Lower plate of a small robot's gripper. It holds the gripper's servo from below and carries both jaws underneath.

Datum: the middle of the servo's body, x forward. All in mm.
- The servo hangs shaft down through the plate. Body 23 × 12; its ears, 32.2 × 12 × 2.5, rest on the plate's top.
- Beside the body, touching it on both sides, stand two upright wrist plates, 3 thick, centred on x = 0. They also pass through, and are 12 long there. A bar across each, 24 long and 2.5 high, rests on the plate's top.
- Their M3 wrist screws come in from the sides along x = 0, with their axis 1.25 above the plate's top. The forearm's two sides turn on these screws, with their inner faces at y = -11.7 and y = 12.1.
- A clamp on the ears and the wrist plates' bars, reaching to x = 18.5, is pulled down by four M3 screws at (±15.5, ±8.3), which must hold in this plate.
- The jaws turn about (22.5, ±8.5). Each is fixed to an M3 screw that turns in the plate, with a 5.6 head on top.

The drive pushes one jaw with up to 25 N. 2,000 a year, for classroom use.

Laser-cut 3 mm acrylic suits a flat plate with this many openings. It is 45 × 23 mm, running from 18.5 mm behind the datum to 26.5 mm ahead, which leaves 2.35 mm in front of the jaw pivots. Its sides clear the forearm by 0.2 and 0.6 mm.

The window is a cross: 23.3 × 12.4 mm for the servo, and 12.3 × 18.6 mm for the wrist plates beside it.

A 3 mm wrist screw whose axis is only 1.25 mm up would dip 0.25 mm into the plate. The laser therefore engraves a groove 2.4 mm wide and 0.3 mm deep across the top.

The clamp's screws form their threads in 2.6 mm holes, so no nuts get in the jaws' way. The jaw pivots run in 3.3 mm holes. The pivots' heads clear the clamp by 1.2 mm.

The part in CadQuery (millimetres):

```python
"""Claw plate."""

import cadquery as cq

T = 3  # black acrylic with its brown masking left on
FIT = 0.3  # the window over the wrist plates; the sheet may be 8 % thick
RUN_D = 3.3  # an M3 screw turns freely
FORM_D = 2.6  # an M3 screw forms its own thread, and the friction locks it
SERVO_L, SERVO_W = 23, 12
WINDOW_L, WINDOW_W = SERVO_L + 0.3, SERVO_W + 0.4
CLAW_L, CLAW_W, CLAW_R, CLAW_NOSE = 37, 23, 3, 26.5
CLAW_SCREWS = (31, 16.6)  # a driver passes the wrist plates
INSERT_L = 12
INSERT_SPAN = SERVO_W + 2 * (T + FIT)
RELIEF_W, RELIEF_DEPTH = 2.4, 0.3  # engraved where the wrist screws pass between clamp and plate
JAW_X = 22.5
JAW_Y = 8.5


def claw_opening(screw_d):
    """Window for the servo and both inserts (the wrist plates), and the four holes of the clamping screws."""
    window = cq.Workplane("XY").rect(WINDOW_L, WINDOW_W).extrude(T)
    inserts = cq.Workplane("XY").rect(INSERT_L + FIT, INSERT_SPAN).extrude(T)
    screws = cq.Workplane("XY").rarray(*CLAW_SCREWS, 2, 2).circle(screw_d / 2).extrude(T)
    return window.union(inserts).union(screws)


relief = (
    cq.Workplane("XY")
    .workplane(offset=T)
    .rect(RELIEF_W, CLAW_W)
    .extrude(-RELIEF_DEPTH)
)

plate = (
    cq.Workplane("XY")
    .box(CLAW_L / 2 + CLAW_NOSE, CLAW_W, T, centered=(False, True, False))
    .translate((-CLAW_L / 2, 0, 0))
    .edges("|Z")
    .fillet(CLAW_R)
    .cut(claw_opening(FORM_D))
    .pushPoints([(JAW_X, -JAW_Y), (JAW_X, JAW_Y)])
    .circle(RUN_D / 2)
    .cutBlind(T)
    .cut(relief)
)

result = plate
```
